This part ties a small motor to the body that the motor's case carries round, at up to 400 rpm. The motor stands shaft down: 20 mm long, 12 mm across with flats 10 mm apart at front and back, a 5 mm boss 1 mm high at each end, and solder tags 4.6 mm to each side that rise 2 mm over the upper end and need room for their wires. Its 1 mm shaft is already fixed in a stand whose top lies 2.7 mm below the motor's lower face; a 12.5 mm capacitor stands on top of the part, and an 8 mm wide, 0.8 mm thick mast lies on its back, held by a 1.4 x 4 mm screw 21 mm above that face. It carries 16 g and 0.7 mN m in dry rooms, and we build 500 a year.

Since the shaft is already held, the part has to come on from the side. It is a closed loop of 0.8 mm PVC, 8 mm wide, die-cut and folded hot, with its ends lapped and cemented at the back.

The floor has a 5.1 mm seat for the boss and a 3 mm slot from there to one edge. The shaft passes the slot and the boss doesn't. The loop slides on 1.2 mm low, which leaves 0.2 mm under the boss and 0.7 mm over the stand, and is then raised.

Inside it is 10.1 mm deep, for a glue line of 0.05 mm on each flat. The roof is 4 mm above the motor's end, 2 mm clear of the tags. The screw bites in a 1.1 mm pilot through both layers of the lap, 1.6 mm of plastic. Its point stands 0.3 mm over the motor's end, so the loop can't drop off the boss if the glue fails.

The part in build123d (millimetres):

```python
"""Cradle. A closed loop: its ends are cemented together on the form, and the back screw goes through both.

z = 0 is the loop's underside, 0.8 below the motor's lower face, and +Y is the back.
MOTOR_Z and BACK_SCREW_Z are heights above the table on which the stand rests.
"""

from math import copysign
from build123d import *

SHEET = 0.8  # white rigid PVC, all strips
BEND_R = 0.8  # inside radius of a square fold
MOTOR_Z = 21.5  # the motor's lower face above the table
MOTOR_FLATS = 10
CAN_L = 19.5  # with the end cap, the stock length of 20
END_CAP_L = 0.5
STRIP_W = 8
GLUE_LINE = 0.05  # on each of the motor's flats, and between the loop's ends, which lap at the back
HEAD_ROOM = 4  # between end cap and roof, for the tags and their wires
LAP_END = 2  # the inner end stops this far short of the loop's underside
SEAT_D = 5.1  # in the floor: it centres the motor's lower 5 mm boss
SHAFT_SLOT = 3  # from the seat to one side: the shaft passes, the boss doesn't
BACK_SCREW_Z = 42.5  # its tip stands over the end cap, so that the boss can't leave its seat
BACK_PILOT_D = 1.1  # through both ends of the lap
FOLD = BEND_R + SHEET  # what a square fold takes of an outside size
MOTOR_TOP = CAN_L + END_CAP_L
CRADLE_Z = MOTOR_Z - SHEET
CRADLE_H = MOTOR_TOP + HEAD_ROOM + 2 * SHEET
CRADLE_HALF = MOTOR_FLATS / 2 + GLUE_LINE + SHEET
CRADLE_BACK = CRADLE_HALF + GLUE_LINE + SHEET
CRADLE_START = Plane((0, CRADLE_HALF - SHEET / 2, LAP_END), x_dir=(1, 0, 0), z_dir=(0, -1, 0))
CRADLE_TABLE = [(CRADLE_H - LAP_END - FOLD, STRIP_W, 90, BEND_R),
                (2 * CRADLE_HALF - 2 * FOLD, STRIP_W, 90, BEND_R),
                (CRADLE_H - 2 * FOLD, STRIP_W, 90, BEND_R),
                (CRADLE_HALF + CRADLE_BACK - 2 * FOLD, STRIP_W, 90, BEND_R),
                (CRADLE_H - SHEET - FOLD, STRIP_W, 0, 0)]


def bent_strip(plane, table):
    """A strip of the sheet, flange by flange and bend by bend."""
    width = table[0][1]
    with BuildPart() as strip:
        for length, end_width, angle, radius in table:
            with BuildSketch(plane):
                Polygon((-width / 2, 0), (width / 2, 0), (end_width / 2, length), (-end_width / 2, length), align=None)
            extrude(amount=SHEET / 2, both=True)
            end, width = plane.origin + plane.y_dir * length, end_width
            if angle:
                side = copysign(1, angle)
                bend = Axis(end + plane.z_dir * side * (radius + SHEET / 2), plane.x_dir * side)
                with BuildSketch(Plane(end, x_dir=plane.x_dir, z_dir=plane.y_dir)):
                    Rectangle(width, SHEET)
                revolve(axis=bend, revolution_arc=abs(angle))
                plane = Plane(bend.position + (end - bend.position).rotate(Axis((0, 0, 0), bend.direction), abs(angle)), x_dir=plane.x_dir,
                              z_dir=plane.z_dir.rotate(Axis((0, 0, 0), bend.direction), abs(angle)))
    return strip.part


loop = bent_strip(CRADLE_START, CRADLE_TABLE)
with BuildPart() as cradle:
    add(loop)
    with BuildSketch():
        Circle(SEAT_D / 2)
        Rectangle(STRIP_W, SHAFT_SLOT, align=(Align.MAX, Align.CENTER))
    extrude(amount=SHEET, mode=Mode.SUBTRACT)
    with BuildSketch(Plane.XZ):
        with Locations((0, BACK_SCREW_Z - CRADLE_Z)):
            Circle(BACK_PILOT_D / 2)
    extrude(amount=-CRADLE_BACK, mode=Mode.SUBTRACT)

result = cradle.part
```
